- Water vessel of a bain-marie, heated from below, up to 90 °C; 600 a year.
- Datum: top of its rim, middle of the opening; y to the rear.
- Two GN 1/1 pans, 530 x 325 mm and up to 150 mm deep, hang side by side on the rim. With their water they weigh 60 kg.
- The worktop lies on the rim: opening 654 x 534 mm, corner radius 25.
- A loose false bottom, 22 mm high, stands on the floor under the pans.
- Two heating plates, together 521 x 370 mm, bed flat against the underside, their middle at y = 37.
- Outlets in the floor: drain of 20 mm bore at (-51, -200); socket for a 22 mm overflow tube at (0, -200). The overflow holds the water to 120 mm.
- Filling nozzle with M16 thread through the front wall at x = 0, 25 mm down.
- A base plate lies 273 mm down; heaters and 70 mm of insulation go between.
- Must be easy to wipe clean.

Pans 150 deep over a 22 mm false bottom need 172 mm, so the well is 180 mm deep. The opening is 630 x 510 mm: the pair of pans, 650 x 530, overlaps it by 10 mm all round.

I draw it from 1.2 mm 304 in two steps with one anneal. A welded box would have four seams to dress and sharp corners to scrub. The corner radius is 40 mm, over a fifth of the depth, and the floor radius 30 mm. That leaves 570 x 450 mm flat, enough for heating plates and outlets. A flat floor keeps a film of water after draining; the plates need it flat.

The rim is 26 mm wide and laps 14 mm under the worktop for the weld. All holes are pierced after drawing, so they keep their shape.

Water 120 mm deep presses with 1.2 kPa. Even with hinged edges, the floor sees about 0.39 x 0.00118 x 510² / 1.2² = 83 MPa.

The part in OpenSCAD (millimetres):

```openscad
// Well.

$fn = 96;

T = 1.2;
WELL_W = 630;
WELL_L = 510;
WELL_R = 40;
RIM_R = 6;
WELL_DEEP = 180;
FLOOR_R = 30;
RIM_W = 26;
LEDGE = 12;
OVERFLOW = [0, -200];
OVERFLOW_D = 22;
STUB_SOCKET = OVERFLOW_D + 0.3;
TEE_ARM = 32;
ELBOW_OFF = 2.2;
ELBOW_AXIS = 16.8;
DRAIN = [OVERFLOW[0] - TEE_ARM - ELBOW_OFF - ELBOW_AXIS, OVERFLOW[1]];
DRAIN_BORE = 20;
NOZZLE_X = 0;
NOZZLE_DOWN = 25;
NOZZLE_THREAD = [16, 1.5];

// Facets in a quarter turn of each round
CORNER_STEPS = $fn / 4;
FLOOR_STEPS = 12;
RIM_STEPS = 6;

function arc(centre, r, from, to, steps) =
    [for (i = [0:steps])
        let (a = from + (to - from) * i / steps)
        centre + r * [cos(a), sin(a)]];

// A level rounded rectangle, counterclockwise from above.
function ring(size, r, z) =
    [for (q = [0:3], i = [0:CORNER_STEPS])
        let (
            a = 90 * (q + i / CORNER_STEPS),
            x = (q == 0 || q == 3 ? 1 : -1) * (size[0] / 2 - r),
            y = (q < 2 ? 1 : -1) * (size[1] / 2 - r)
        )
        [x + r * cos(a), y + r * sin(a), z]];

// Corner radius and height up the well, on its wet face or on a surface so far under it.
function well_form(under) = concat(
    arc([WELL_R - FLOOR_R, FLOOR_R - WELL_DEEP], FLOOR_R + under, 270, 360, FLOOR_STEPS),
    arc([WELL_R + RIM_R, -RIM_R], RIM_R - under, 180, 90, RIM_STEPS)
);

function well_rings(under) =
    [for (p = well_form(under))
        let (grow = 2 * (p[0] - WELL_R))
        ring([WELL_W + grow, WELL_L + grow], p[0], p[1])];

function reversed(list) = [for (i = [len(list) - 1:-1:0]) list[i]];

// Closed skin through rings of equal length, capped at the first and the last.
module skin(rings) {
    n = len(rings[0]);
    last = len(rings) - 1;
    polyhedron(
        points = [for (r = rings) each r],
        faces = concat(
            [[for (j = [0:n - 1]) j]],
            [for (i = [0:last - 1], j = [0:n - 1])
                let (
                    k = (j + 1) % n,
                    a = i * n + j,
                    b = i * n + k,
                    c = (i + 1) * n + k,
                    d = (i + 1) * n + j
                )
                each [[a, d, c], [a, c, b]]],
            [[for (j = [n - 1:-1:0]) last * n + j]]
        ),
        convexity = 4
    );
}

module shell() {
    rim = [WELL_W + 2 * RIM_W, WELL_L + 2 * RIM_W];
    skin(concat(
        well_rings(T),
        [for (z = [-T, 0]) ring(rim, WELL_R + LEDGE, z)],
        reversed(well_rings(0))
    ));
}

module holes() {
    for (hole = [[DRAIN, DRAIN_BORE], [OVERFLOW, STUB_SOCKET]])
        translate([hole[0][0], hole[0][1], -WELL_DEEP])
            cylinder(h = 4 * T, d = hole[1], center = true);
    translate([NOZZLE_X, -WELL_L / 2, -NOZZLE_DOWN])
        rotate([90, 0, 0])
            cylinder(h = 4 * T, r = NOZZLE_THREAD[0] / 2 + 0.1, center = true);
}

module well() {
    difference() {
        shell();
        holes();
    }
}

well();
```
